- Seals the joint between an air actuator's housing and an end cap; 12,000 a year.
- Datum: middle of the joint, x across, y up from the base.
- Two cylinders open at Ø18.8, at (±15, 16). Two Ø4 air passages open at (±25.5, 28.5). Cylinder and passage can carry opposite pressures, 0 and 1.0 MPa.
- The seat is 1.6 mm deep and the faces around it close metal to metal.
- The same gasket serves both end caps. In one of them a channel 3.4 mm wide in the seat's floor joins each passage to its cylinder, and the gasket must seal along both sides of it.
- Stay clear of M4 screws at (±10.5, 33) and (±24, 4) and Ø3 pins at (±19.5, 33).
- Filtered air with traces of grease, 0 to 60 °C.
- The assembler should have one piece to lay in per joint.

Four openings could take four O-rings, but the brief wants one piece, so I mould one flat gasket in NBR, which stands grease and this temperature range.

It is 2 mm thick. The metal faces close at 1.6, so the squeeze is 20% however hard the screws are tightened.

Each cylinder has a ring 1.8 mm wide, with an ear that carries a 3.4 mm hole for the passage. Between a passage hole and its cylinder there is 5.2 mm of rubber. The ear is 7 mm wide, which leaves 1.8 mm on each side of the channel. A 3.2 mm tie joins the two rings.

All edges are rounded by 0.7, so the web touches first on a narrow crown and has room to spread. The mould parts at half height, which keeps the flash off both sealing faces.

The model, in CadQuery:

```python
"""Cap gasket."""

import math
import cadquery as cq

BORE_Y = 15
BORE_Z = 16
PORT_Y, PORT_Z = 25.5, 28.5  # air passages
GASKET_T = 2
GASKET_WEB = 1.8
TIE_W = 3.2
GASKET_BORE_D, CHANNEL_W, BEAD_R, BLEND_R = 18.8, 3.4, 0.7, 1
SIDES = (1, -1)


def pair(x, y):
    return [(side * x, y) for side in SIDES]


BORES = pair(BORE_Y, BORE_Z)
PORTS = pair(PORT_Y, PORT_Z)


def gasket_outline():
    """Two tied rings round the bores, each with an ear round its passage."""
    ring_d, ear_d = GASKET_BORE_D + 2 * GASKET_WEB, CHANNEL_W + 2 * GASKET_WEB
    dx, dy = PORT_Y - BORE_Y, PORT_Z - BORE_Z

    ring = cq.Workplane("XY").center(-BORE_Y, BORE_Z).circle(ring_d / 2).extrude(GASKET_T)
    ear = (
        cq.Workplane("XY")
        .center(-(BORE_Y + PORT_Y) / 2, (BORE_Z + PORT_Z) / 2)
        .slot2D(math.hypot(dx, dy) + ear_d, ear_d, math.degrees(math.atan2(dy, -dx)))
        .extrude(GASKET_T)
    )
    tie = cq.Workplane("XY").center(-BORE_Y / 2, BORE_Z).rect(BORE_Y, TIE_W).extrude(GASKET_T)

    # inside corners, where the ear and the tie meet the ring
    half = (
        ring.union(ear)
        .union(tie)
        .edges("|Z")
        .filter(lambda e: math.hypot(e.Center().x + BORE_Y, e.Center().y - BORE_Z) < ring_d / 2 + 0.01)
        .fillet(2 * BLEND_R)
    )
    return half.mirror("YZ", union=True)


bores = cq.Workplane("XY").pushPoints(BORES).circle(GASKET_BORE_D / 2).extrude(GASKET_T)
ports = cq.Workplane("XY").pushPoints(PORTS).circle(CHANNEL_W / 2).extrude(GASKET_T)

gasket = gasket_outline().cut(bores).cut(ports).faces("|Z").edges().fillet(BEAD_R)

result = gasket
```
